Needed: 100,000 blades a year for potato cutters, five in each grid. They are fitted last, from the cutting side, across five blades already in place.

- Slot: 0.9 mm wide and 10.3 mm deep, across a 111 mm square frame with a 76.2 mm window. Heights below are from the slot's floor.
- The blades already in place are 0.8 mm thick at 12.7 mm pitch, one at the centre. At each crossing they are cut down to 2.2 mm above the floor.
- The cutting edge must stay below the top of the slot, where a flat stand covers it.
- Load: up to 200 N, spread along the window, onto the edge.
- The blade must hold in its slot when the frame is off the machine, and be removable if nicked.
- Potato juice and frequent washing.

Since this blade comes down over the others, its notches open at the back and its cutting edge stays whole. Each notch ends 2.6 mm above the floor, 0.4 mm clear of the blade below on the centre line. Both blades' notches have round ends, though, which leave only 0.09 mm at the corners of the crossing, and that only with both blades central in the notches. Each notch is 1.2 mm wide for a 0.8 mm blade, so a blade can sit 0.2 mm off centre. With both just 0.05 mm off the gap is gone, and this blade can ride on the one below instead of seating in its slot. As drawn, then, seating is not assured: the notches must end at 3.5 mm (UPPER_NOTCH 2.9 instead of 2). That leaves 0.1 mm at the corners even with both blades against the notches' sides.

The blade as drawn has 7.4 mm of height left over a notch. Counting only the 5.1 mm below the bevel, 1,905 N mm at the centre gives about 540 MPa. With the higher notches 6.5 mm is left, 4.2 mm of it below the bevel, and the stress is about 800 MPa. Hardened 420 stainless stands that too, so the back can stay straight.

The edge is 10 mm up, 0.3 mm inside the slot's mouth, ground at 10 degrees a side after hardening.

I blank the blade from 0.8 mm strip, 109 mm long. The last 14 mm at each end is blunt and only 8.3 mm high, to press on during fitting. Three shallow dimples there, facing alternate ways, spring against the slot's sides.

The model, in CadQuery:

```python
"""Upper blade."""

from math import radians, tan
import cadquery as cq

PITCH, CELLS = 12.7, 6
BLADE_L, BLADE_H, BLADE_T = 109, 10, 0.8
BEVEL, NOTCH = 10, 1.2  # degrees a side and the halving notch
UPPER_NOTCH = 2
TANG_L, TANG_H = 14, 8.3  # the blunt ends of a blade
DIMPLE_AT, DIMPLE_PITCH, DIMPLE_D, DIMPLE_H = 47, 5, 1.5, 0.1  # three dimples, to alternate sides, make each tang a spring that is 0.1 tight in its slot
DIMPLES = [(end * DIMPLE_AT + n * DIMPLE_PITCH, 1 if n else -1) for end in (-1, 1) for n in (-1, 0, 1)]
BLADE_AT = [PITCH * (i - CELLS / 2) for i in range(1, CELLS)]
notch_end = UPPER_NOTCH
opens = -1

heel = BLADE_H - BLADE_T / 2 / tan(radians(BEVEL))
outline = (
    cq.Workplane("XY")
    .box(BLADE_L, TANG_H, 2 * BLADE_T, centered=(True, False, True))
    .box(BLADE_L - 2 * TANG_L, BLADE_H, 2 * BLADE_T, centered=(True, False, True))
)
notches = (
    cq.Workplane("XY")
    .pushPoints([(x, notch_end + opens * BLADE_H / 2) for x in BLADE_AT])
    .slot2D(BLADE_H + NOTCH, NOTCH, 90)
    .extrude(BLADE_T, both=True)
)
part = (
    cq.Workplane("YZ")
    .polyline([(0, -BLADE_T / 2), (heel, -BLADE_T / 2), (BLADE_H, 0), (heel, BLADE_T / 2), (0, BLADE_T / 2)])
    .close()
    .extrude(BLADE_L / 2, both=True)
    .intersect(outline)
    .cut(notches)
)

for x, side in DIMPLES:
    bump, dent = [
        cq.Workplane(obj=cq.Solid.makeCone(
            DIMPLE_D / 2 + DIMPLE_H, DIMPLE_D / 2, DIMPLE_H,
            pnt=cq.Vector(x, TANG_H / 2, side * face), dir=cq.Vector(0, 0, side),
        ))
        for face in (BLADE_T / 2, -BLADE_T / 2)
    ]
    part = part.union(bump).cut(dent)

result = part
```
